Fixed on a small motor's knurled 1.5 mm shaft, this pinion starts a servo's gear train and must give a 4.6:1 reduction into a 51-tooth acetal wheel of module 0.3 and 20 degrees, 15.49 mm over its tips, on an axis 9.2 mm away. Measured from the motor's face, the motor's nose ends at 1.0 mm, the wheel lies between 1.4 and 2.6 mm, the shaft ends at 2.8 mm, and a fixed bridge closes over it at 3.1 mm with a bore of about 4.7 mm. It turns at up to 13,200 rpm, carries 6 mN m at stall, runs greased and indoors, and 20,000 are used a year.

A reduction of 4.6:1 from 51 teeth calls for 11 teeth. At module 0.3 that leaves little material round the shaft, so the pinion is brass: it takes a press fit in a thin wall and cuts cleanly. It is turned, drilled and parted from bar, then hobbed.

The teeth are shifted outward by 0.35 module, which keeps 11 teeth practically free of undercut at 20 degrees. The tips come to 4.11 mm and clear the bridge's bore. The root circle is 2.76 mm, so 0.65 mm of brass remains round the 1.45 mm bore. The bore is 0.05 mm under the shaft and holds by its press on the knurl; a small chamfer at one end starts it.

At stall the teeth carry 6 mN m / 1.65 mm = 3.6 N. The pinion is 1.6 mm long, enough to overlap the 1.2 mm wheel by 0.2 mm at each end.

The model, in CadQuery:

```python
"""Motor pinion. Its chamfered end is at z = 0, toward the motor and 1.2 mm from the motor's face; z points away from the motor."""

import math
import cadquery as cq

LEAD_IN = 0.3
PIN_SPAN = 9.2
STAGE_1 = (0.3, 11, 51, 0.35, 20, PIN_SPAN)
TIP_CLEARANCE = 0.25
PINION_H = 1.6
PINION_BORE = 1.45


def polar(r, angle):
    return (r * math.cos(angle), r * math.sin(angle))


def involute(angle):
    return math.tan(angle) - angle


def gear_outline(module, teeth, pressure_angle, thickness, tip_r, root_r):
    """Involute teeth, so thick on the pitch circle; each root is one round, tangent to both flanks. One tooth points along +x."""
    alpha, step = math.radians(pressure_angle), 2 * math.pi / teeth
    base_r = module * teeth / 2 * math.cos(alpha)

    def roll(r):
        return math.acos(min(base_r / r, 1))

    def half(r):
        return thickness / (module * teeth) + involute(alpha) - involute(roll(r))

    foot_r = root_r
    for _ in range(30):  # where the round leaves the flank
        gap = step / 2 - half(foot_r)
        foot_r += root_r - foot_r * (math.cos(roll(foot_r)) - math.sin(gap)) / math.cos(gap + roll(foot_r))
    start_r = max(base_r, foot_r)
    radii = [start_r + (tip_r - start_r) * k for k in (0, 0.05, 0.2, 0.4, 0.6, 0.8, 1)]
    outline = cq.Workplane("XY").moveTo(*polar(foot_r, -half(start_r)))
    for at in (k * step for k in range(teeth)):
        if start_r > foot_r:
            outline = outline.lineTo(*polar(start_r, at - half(start_r)))
        outline = (
            outline
            .spline(
                [polar(r, at - half(r)) for r in radii[1:]],
                tangents=[polar(1, at - half(r) + roll(r)) for r in (start_r, tip_r)],
                includeCurrent=True,
            )
            .threePointArc(polar(tip_r, at), polar(tip_r, at + half(tip_r)))
            .spline(
                [polar(r, at + half(r)) for r in radii[-2::-1]],
                tangents=[polar(-1, at + half(r) - roll(r)) for r in (tip_r, start_r)],
                includeCurrent=True,
            )
        )
        if start_r > foot_r:
            outline = outline.lineTo(*polar(foot_r, at + half(start_r)))
        outline = outline.threePointArc(polar(root_r, at + step / 2), polar(foot_r, at + step - half(start_r)))
    return outline.close()


def pinion_tip_r(stage):
    return stage[0] * (stage[1] / 2 + stage[3] + 1)


def wheel_tip_r(stage):
    """The teeth work two modules deep."""
    return stage[5] - pinion_tip_r(stage) + 2 * stage[0]


def pinion_tooth(stage):
    return stage[0] * (math.pi / 2 + 2 * stage[3] * math.tan(math.radians(stage[4])))


def pinion_outline(stage):
    module, teeth, _, _, pressure_angle, centres = stage
    return gear_outline(module, teeth, pressure_angle, pinion_tooth(stage), pinion_tip_r(stage), centres - wheel_tip_r(stage) - TIP_CLEARANCE * module)


result = (
    pinion_outline(STAGE_1)
    .extrude(PINION_H)
    .faces("<Z")
    .workplane(origin=(0, 0, 0))
    .cskHole(PINION_BORE, PINION_BORE + LEAD_IN, 90)
)
```
